Between a compass needle and its pivot sits this bearing cap. Heights are from the needle's underside.

The needle is 0.1 mm thick, with a 1.35 mm hole in a 2.6 mm hub, and must be held fast and square without heat, which would spoil its temper. The pivot is a hardened steel point of 0.03 mm radius on a 20° cone; it should meet the cap at 0.7 mm, and the needle may tilt 13° on it. The glass is at 1.2 mm. The compass hangs from a watch chain, so it is often upright or upside down, and the needle must never come off its point. It has to hang level by itself. Non-magnetic; 300 a year.

Brass C260, turned in one holding so that socket and skirt share an axis. It is non-magnetic and soft enough to stake cold.

The skirt is 1.3 mm across. It goes through the needle and is spread to 1.7 mm below it, clamping it against a 2.2 mm shoulder. The same polished punch finishes the socket.

That socket is a 60° cone with a 0.1 mm apex, blunter than the pivot's 0.03 mm, so they touch in one point. It gives 20° of room for the 13° tilt. With the apex at 0.7 mm, the needle and the cap's widest step both lie lower, and the pair levels itself.

The top is at 1.0 mm, 0.2 mm under the glass. The socket is 0.8 mm deep, so an upside-down cap lifts only a quarter of the way off. Above the shoulder it steps in to 1.3 and 0.6 mm to save weight.

The part in OpenSCAD (millimetres):

```openscad
// Needle cap.

$fn = 96;

NEEDLE_T = 0.1;
CAP_TIERS = [[2.2, 0.45, 0.25], [1.3, 0.8, 0.25], [0.6, 1, 0.15]];  // diameter, top, rounding
SKIRT_D = 1.3;
FLARE_D = 1.7;
FLARE_H = 0.1;
APEX_Z = 0.7;
SOCKET_ANGLE = 60;
SOCKET_R = 0.1;

eps = 0.01;
arc_steps = $fn / 4;

// A cone below the origin, where its rounded point lies.
module rounded_cone(angle, radius, length) {
    half = angle / 2;
    apex = radius / sin(half) - radius;
    foot = (apex + length) * tan(half);
    rotate_extrude()
        polygon(concat(
            [[0, -length], [foot, -length]],
            [for (i = [0:arc_steps])
                let (a = half + (90 - half) * i / arc_steps)
                [radius * cos(a), radius * sin(a) - radius]]
        ));
}

// A disc on the XY plane with a rounded top edge.
module rounded_tier(d, h, rounding) {
    rotate_extrude()
        polygon(concat(
            [[0, 0], [d / 2, 0]],
            [for (i = [0:arc_steps])
                let (a = 90 * i / arc_steps)
                [d / 2 - rounding + rounding * cos(a), h - rounding + rounding * sin(a)]],
            [[0, h]]
        ));
}

// one polished punch coins the socket and spreads the skirt
difference() {
    union() {
        for (tier = CAP_TIERS)
            translate([0, 0, NEEDLE_T])
                rounded_tier(tier[0], tier[1] - NEEDLE_T, tier[2]);
        translate([0, 0, -eps])
            cylinder(d = SKIRT_D, h = NEEDLE_T + 2 * eps);
        translate([0, 0, -FLARE_H])
            cylinder(d = FLARE_D, h = FLARE_H);  // the skirt, spread under the needle
    }
    translate([0, 0, APEX_Z])
        rounded_cone(SOCKET_ANGLE, SOCKET_R, APEX_Z + FLARE_H + eps);
}
```
